Both ends of a slide's carriage plate, 58 mm wide and 18 mm high, need a closure that also carries two felt wipers; that makes 800 a year.

With the centre of the plate's lower edge as datum, the 8 mm guide shafts lie 20.8 mm to each side and 8.5 mm down, inside a channel. Each felt is 3 mm thick and 7 mm high, rubs on a shaft from the inside and needs oil from time to time. A 20 mm wide belt leaves through the middle, up to 4.1 mm above the edge, and returns 19.7 mm below it. M3 fixing threads are 21 mm off centre and 9 mm up. A 3 mm key must reach two tension screws 7 mm off centre and 11 mm up. At homing speed the part meets metal stops more than 18 mm off centre. Every millimetre of its thickness costs stroke.

Thin walls, hanging lobes and closed sockets in one piece suit injection moulding. PA6 withstands oil and the light knocks at the stops.

The cap is 5 mm thick, with a 2.4 mm front and 1.5 mm rims, cored out from the side that lies on the plate. Its outer faces have 1° of draft. Two lobes reach 13.5 mm down into the channel and end 0.6 mm short of the shafts. Each has a socket 2.6 mm wide that squeezes the 3 mm felt. It is shut on five sides, so the shaft itself keeps the felt in; slides in the mould form it. A 1.5 mm hole from the front lets oil in.

A notch 22 mm wide and 4.5 mm high passes the belt. The fixing screws sit in solid bosses, with counterbores 2 mm deep that keep their heads clear of the stops. Two 5 mm holes admit the tensioning key.

The part in CadQuery (millimetres):

```python
"""End cap. Its two lobes reach into the channel and carry the felts. A hex key reaches the tension screws through the inner holes."""

import cadquery as cq

RAIL_H = 28
GUIDE_H = 20.5
FOOT_T = 15
FOOT_SEAT_H = 0.5
RAIL_Z = FOOT_T - FOOT_SEAT_H
PLATE_W = 58
PLATE_T = 18
PLATE_Z = RAIL_Z + RAIL_H + 1
ROLLER_Z = RAIL_Z + GUIDE_H
TENSION_X = 7
TENSION_H = 11
CAP_T, CAP_WALL, CAP_RIM, CAP_DRAFT = 5, 2.4, 1.5, 1
CAP_CORNER_R, CAP_ROOT_R = 1, 0.8
CAP_SCREW_X = 21
CAP_SCREW_H = 9
CAP_BOSS_D, CAP_CBORE_D, CAP_CBORE_H = 9, 7.4, 2
KEY_HOLE_D, KEY_CBORE_D, KEY_CBORE_H = 5, 8.5, 1
NOTCH_X, NOTCH_H = 11, 4.5
LOBE_X, LOBE_H = 16.2, 13.5
WIPER_H = 7
WIPER_Y = ROLLER_Z - PLATE_Z
SLOT_X, SLOT_W, OIL_HOLE_D = 12.4, 2.6, 1.5  # floor and width of a felt's socket, and the hole that it is oiled through
CLEARANCE = {3: 3.4, 4: 4.5, 5: 5.5}

SCREWS = [(-CAP_SCREW_X, CAP_SCREW_H), (CAP_SCREW_X, CAP_SCREW_H)]
KEY_HOLES = [(-TENSION_X, TENSION_H), (TENSION_X, TENSION_H)]


def mirrored(half):
    return half + [(-x, y) for x, y in reversed(half)]


def rounded(half):
    """The mirrored outline with all its corners rounded."""
    points = mirrored(half)
    return cq.Sketch().polygon(points + points[:1]).vertices().fillet(CAP_CORNER_R).reset()


def wiper_socket(side):
    """The room of a felt in that lobe: shut on five sides, and open toward the guide shaft."""
    plane = cq.Plane(origin=(side * LOBE_X, WIPER_Y, CAP_T / 2), xDir=(0, 1, 0), normal=(-side, 0, 0))
    return cq.Workplane(plane).rect(WIPER_H, SLOT_W).extrude(LOBE_X - SLOT_X, taper=CAP_DRAFT / 2)


def cap_body():
    """The cap before it is cored out: y is up from the plate's underside, and z = 0 lies on the plate's end."""
    outline = rounded([(NOTCH_X, NOTCH_H), (NOTCH_X, -LOBE_H), (LOBE_X, -LOBE_H), (LOBE_X, 0), (PLATE_W / 2, 0), (PLATE_W / 2, PLATE_T)])
    oil_x = (SLOT_X + LOBE_X) / 2
    return (
        cq.Workplane("XY")
        .placeSketch(outline)
        .extrude(CAP_T, taper=CAP_DRAFT)
        .faces(">Z")
        .workplane(origin=(0, 0, CAP_T))
        .pushPoints(SCREWS)
        .cboreHole(CLEARANCE[3], CAP_CBORE_D, CAP_CBORE_H)
        .pushPoints(KEY_HOLES)
        .hole(KEY_CBORE_D, KEY_CBORE_H)
        # the rims of the four counterbore floors
        .edges("%CIRCLE")
        .filter(lambda e: e.radius() > CAP_CBORE_D / 2 - 0.1 and e.Center().z < CAP_T - KEY_CBORE_H / 2)
        .fillet(CAP_ROOT_R)
        .cut(wiper_socket(-1))
        .cut(wiper_socket(1))
        .pushPoints([(-oil_x, WIPER_Y), (oil_x, WIPER_Y)])
        .hole(OIL_HOLE_D, CAP_T / 2)
    )


inner, outer, foot, side = NOTCH_X + CAP_RIM, LOBE_X - CAP_RIM, WIPER_Y + WIPER_H / 2 + CAP_RIM, PLATE_W / 2 - CAP_RIM
plan = (
    rounded([(inner, NOTCH_H + CAP_RIM), (inner, foot), (outer, foot), (outer, CAP_RIM), (side, CAP_RIM), (side, PLATE_T - CAP_RIM)])
    .push(SCREWS)
    .circle(CAP_BOSS_D / 2, mode="s")
    .reset()
)
room = (
    cq.Workplane("XY")
    .placeSketch(plan)
    .extrude(CAP_T - CAP_WALL)
    .faces(">Z")
    .edges()
    .fillet(CAP_ROOT_R)
)

result = cap_body().cut(room).pushPoints(KEY_HOLES).hole(KEY_HOLE_D)
```
